Needed, 2,000 a year: a bench pump's front wall, which carries three controls, helps to hold up the deck and lets out warm air. Heights count from the underside of a 1.5 mm floor sheet and y from the pump's axis: the wall's face is at y = 70, its foot lies on the floor with M4 screws at (±25, 59) and (±60, 59), and the deck rests on it 181 up with M3 screws at (±58, 59). It takes a snap-in rocker (13 x 19.3 opening, barbs 1.6 behind the face) at x = -42, 80 up, a toggle with a 6 mm bush at x = 42, 80 up, and a potentiometer with a 7 mm bush at x = 0, 125 up, whose 1.9 mm locating lugs sit 6 and 7.5 above their bushes; fingers push with up to 5 N, the cover is 146 wide inside, and the panel needs its own earth point.

The rocker's barbs settle the thickness: they grip 1.6 mm behind the face, so a 1.5 mm sheet holds it with little play. I use DC01 steel, laser cut and folded into a channel 145 mm wide, which leaves 0.5 mm a side inside the cover.

The lower flange is 18 mm deep and stands on the floor, and the upper one is 17 mm deep and carries the deck. Both have holes for self-clinching nuts, M4 below and M3 above, so the screws can be driven from outside once the panel is in place. A 4 mm hole in the foot takes the earth stud.

Toggle and potentiometer each get a round hole 0.3 mm over the bush and a 2.2 mm hole for the lug, which keeps the body from turning when its nut is tightened or the knob reaches its stop. Ten upright slots of 24 x 3 mm, five a side, let the warm air out 158 mm up, above all the controls.

The model, in OpenSCAD:

```openscad
// Front panel. Stands on the floor and carries the controls

$fn = 96;
eps = 0.01;

SIDES = [-1, 1];
CLINCH_3 = 4.2;  // holes for self-clinching nuts, by thread
CLINCH_4 = 5.4;

function corners(dx, dy, about = [0, 0]) =
    [for (j = SIDES, i = SIDES) about + [i * dx, j * dy]];

WIDTH = 150;
TOP = 196;
COVER_T = 2;
SHEET = 1.5;
FLOOR = 10;
FRONT = 70;
INSIDE = WIDTH / 2 - COVER_T;
PANEL_W = 2 * INSIDE - 1;
FLANGE = 17;
FOOT_FLANGE = 18;
FEET = corners(60, 60, [0, -1]);
PANEL_SCREWS = [for (x = SIDES) [x * 25, FEET[3][1]]];
POWER = [-42, 90];
DIRECTION = [42, 90];
SPEED = [0, 135];
ROCKER_CUT = [13, 19.3];
TOGGLE_D = 6;
POT_D = 7;
TOGGLE_KEY = 6;  // a lug so far above each bush keeps the unit from turning
POT_KEY = 7.5;
KEY_HOLE = 2.2;
EARTH_STUD = [-12, 60];  // for the front panel's bond
VENT = [24, 3];
OUTLETS = [for (s = SIDES, x = [28:8:60]) [s * x, 168]];  // warm air leaves through these slots
DECK_T = 3;
DECK = TOP - COVER_T;
DECK_SCREWS = corners(58, 60, [0, -1]);

PANEL_H = DECK - DECK_T - FLOOR;

// Area behind the panel's front, from y = back, with its two bends of radius r
module bent(r, back) {
    bend = 2 * SHEET;
    hull()
        for (z = [SHEET + bend, PANEL_H - bend]) {
            translate([FRONT - bend, z]) circle(r);
            translate([back, z - r]) square([FRONT - bend - back, 2 * r]);
        }
}

// Section of the folded sheet; its bends have an inner radius of SHEET
module folded() {
    difference() {
        bent(2 * SHEET, FRONT - FOOT_FLANGE);
        bent(SHEET, FRONT - FOOT_FLANGE - 1);
        // the top flange is shorter than the foot flange
        translate([FRONT - FOOT_FLANGE - 1, PANEL_H - 2 * SHEET])
            square([FOOT_FLANGE - FLANGE + 1, 3 * SHEET]);
    }
}

// Holes of diameter d, depth to either side
module pierce(d, places, depth) {
    for (p = places)
        translate(p) cylinder(d = d, h = 2 * (depth + eps), center = true);
}

// Openings for the rocker, for toggle and potentiometer with their lugs, and for the warm air
module front_cuts() {
    translate(POWER) square(ROCKER_CUT, center = true);
    for (c = [[DIRECTION, TOGGLE_D, TOGGLE_KEY], [SPEED, POT_D, POT_KEY]])
        translate(c[0]) {
            circle(c[1] / 2 + 0.15);
            translate([0, c[2]]) circle(KEY_HOLE / 2);
        }
    for (p = OUTLETS)
        translate(p)
            hull()
                for (s = SIDES)
                    translate([0, s * (VENT[0] - VENT[1]) / 2]) circle(VENT[1] / 2);
}

difference() {
    rotate([90, 0, 90])
        linear_extrude(PANEL_W, center = true) folded();

    // foot flange
    pierce(CLINCH_4, concat([FEET[2], FEET[3]], PANEL_SCREWS), 2 * SHEET);
    pierce(4, [EARTH_STUD], 2 * SHEET);

    // on a panel, heights count from the bench
    translate([0, FRONT, -FLOOR])
        rotate([90, 0, 0])
            linear_extrude(2 * (SHEET + eps), center = true) front_cuts();

    // top flange
    translate([0, 0, PANEL_H])
        pierce(CLINCH_3, [DECK_SCREWS[2], DECK_SCREWS[3]], SHEET);
}
```
